We need a straight guide for the pins of a carousel's load chain. The pins carry swinging arms, which push them sideways with up to 500 N each; the guide must hold the pin line straight between two sprockets. The sprocket axes are 1,295.4 mm apart, one above the other, and the pin line is 137.6 mm to one side of them. The upper sprocket takes up the chain's stretch: its axis can move 3 mm down and 21 mm up from there, while the guide stays put.

Each guided pin has an acetal roller, 32 mm in diameter and 14 mm wide. Measure across the machine from the roller's inboard face: the pin ends 2.5 mm inboard, the carriers pass 16.3 mm inboard, and the arms start 14.2 mm outboard. Rollers enter from either sprocket, in both directions, at 84 mm/s. Three 4 mm rungs will be welded to its side, about 254, 652 and 1,049 mm above the lower axis.

The room is dusty and nobody will grease it. We need 800 a year.

A channel guides the roller on both sides, so it works for push and pull. I laser cut it from 3 mm S235 and fold it; after welding it is powder coated.

The groove is 34 mm wide, which gives the 32 mm roller 2 mm of play. The web's inner face is 4.3 mm inboard of the roller and clears the pin's end by 1.8 mm. The flanges reach 11.2 mm along the roller and stop 3 mm short of the arms. If 40 mm of flange shares the 500 N, bending at its root is about 87 MPa.

The flange toward the sprockets runs straight to both drawn axes, then flares by 15° over 30 mm. At this flare's end a pin on the sprocket is about 3.4 mm off the straight line, and the flare leaves 9 mm beside a centred roller. When the upper axis has risen its full 21 mm, the flare still reaches 9.5 mm past it and leads the roller in, and the teeth stop the pin within 1.6 mm of the line.

Away from the sprocket no teeth stop the pin. If that flange flared at the drawn axis too, the roller could follow it almost 6 mm off the line when the upper axis is raised, and 500 N on the flare, 17 mm past the drawn axis, would bend it with 636 MPa. So the flange away from the sprockets runs straight to 21 mm past both drawn axes and only then flares: it holds the pin within 1 mm of the line right up to the raised axis. The pins curve away from this longer flange, so it is not in their way, and with both ends alike the guide fits either side of the sprockets, turned end for end.

The web stops 4 mm before each flare, so the flares' bends stay clear of it. This leaves each flange end a bare tongue, 11 mm wide and 3 mm thick: 500 N at the end of either straight flange bends it with 121 MPa, and S235 yields at 235. With the web 12 mm away it would be 364 MPa. Beside the longer flange the web's last 21 mm are a strip 20 mm wide; 500 N at that flange's end, 25 mm from the strip's root, bends it in its plane with about 63 MPa.

The model, in FreeCAD:

```python
"""Chain track. Runs from one sprocket's axis to the other's, and its outer flange as far past them as the upper one can rise; there its flanges flare, and catch a roller while the teeth still hold its pin.

The origin is the middle of the web's inboard face: on the pin line, 647.7 above the lower axis and 7.3 inboard of the roller's inboard face. x points away from the sprockets, z inboard; y points up on one side of the sprockets and down on the other.
"""

import math

import FreeCAD as App
import Part
from FreeCAD import Vector

TRACK = 3
CHAIN = dict(pitch=25.4)
TEETH = 34
CARRIERS = 8
STEP_LINKS = TEETH // 2
STEP = STEP_LINKS * CHAIN["pitch"]
PIVOT_Z = 1030  # a carrier's pivot above the floor; the track's size does not depend on it
SHAFT_Z = PIVOT_Z - STEP / 2
IDLER_Z = SHAFT_Z + (CARRIERS / 2 - 1) * STEP
ROLLER_D = 32
GROOVE = ROLLER_D + 2
CHAIN_TRACK_X, CHAIN_TRACK_W = (765, 783.5), GROOVE + 2 * TRACK
FLARE = (4, 15, 30)  # the flanges run on past the web, and then open by this angle for this length
AXIS_RISE = 21  # of the upper sprocket, as the chain stretches


def rounded_bar(width, length, bottom, top, r):
    """A bar along y, centred on x = y = 0, with its two long top edges rounded."""
    bar = Part.makeBox(width, length, top - bottom, Vector(-width / 2, -length / 2, bottom))
    edges = [e for e in bar.Edges
             if abs(e.CenterOfMass.z - top) < 1e-6 and abs(abs(e.CenterOfMass.x) - width / 2) < 1e-6]
    return bar.makeFillet(r, edges)


depth, half, (run, angle, lead) = CHAIN_TRACK_X[1] - CHAIN_TRACK_X[0], (IDLER_Z - SHAFT_Z) / 2, FLARE
far = half + AXIS_RISE  # where the outer flange begins to flare

length = 2 * (far - run)
track = rounded_bar(CHAIN_TRACK_W, length, -depth, 0, 2 * TRACK)
track = track.cut(rounded_bar(GROOVE, length, -depth, -TRACK, TRACK))
for side in (-1, 1):
    corner = Vector(-CHAIN_TRACK_W, side * (far - run) - AXIS_RISE, -1.5 * depth)
    track = track.cut(Part.makeBox(CHAIN_TRACK_W, 2 * AXIS_RISE, 3 * depth, corner))  # room for the inner flange's flares

flares = []
a = math.radians(angle)
for way, end in ((-1, half), (1, far)):
    sides, ends = [], []
    for x, radius in ((GROOVE / 2, 2 * TRACK), (GROOVE / 2 + TRACK, TRACK)):
        start = Vector(way * x, end - run, -depth)
        bend = [Vector(way * (x + radius * (1 - math.cos(t))), end + radius * math.sin(t), -depth)
                for t in (0, a / 2, a)]
        tip = bend[2] + Vector(way * lead * math.sin(a), lead * math.cos(a), 0)
        sides.append([Part.LineSegment(start, bend[0]).toShape(),
                      Part.Arc(*bend).toShape(),
                      Part.LineSegment(bend[2], tip).toShape()])
        ends.append((start, tip))
    across_start, across_tip = [Part.LineSegment(*across).toShape() for across in zip(*ends)]
    profile = Part.Face(Part.Wire([*sides[0], across_tip, *reversed(sides[1]), across_start]))
    flare = profile.extrude(Vector(0, 0, depth - 2.5 * TRACK))
    flares += [flare, flare.mirror(Vector(0, 0, 0), Vector(0, 1, 0))]

result = track.multiFuse(flares).removeSplitter()
Part.show(result)
```
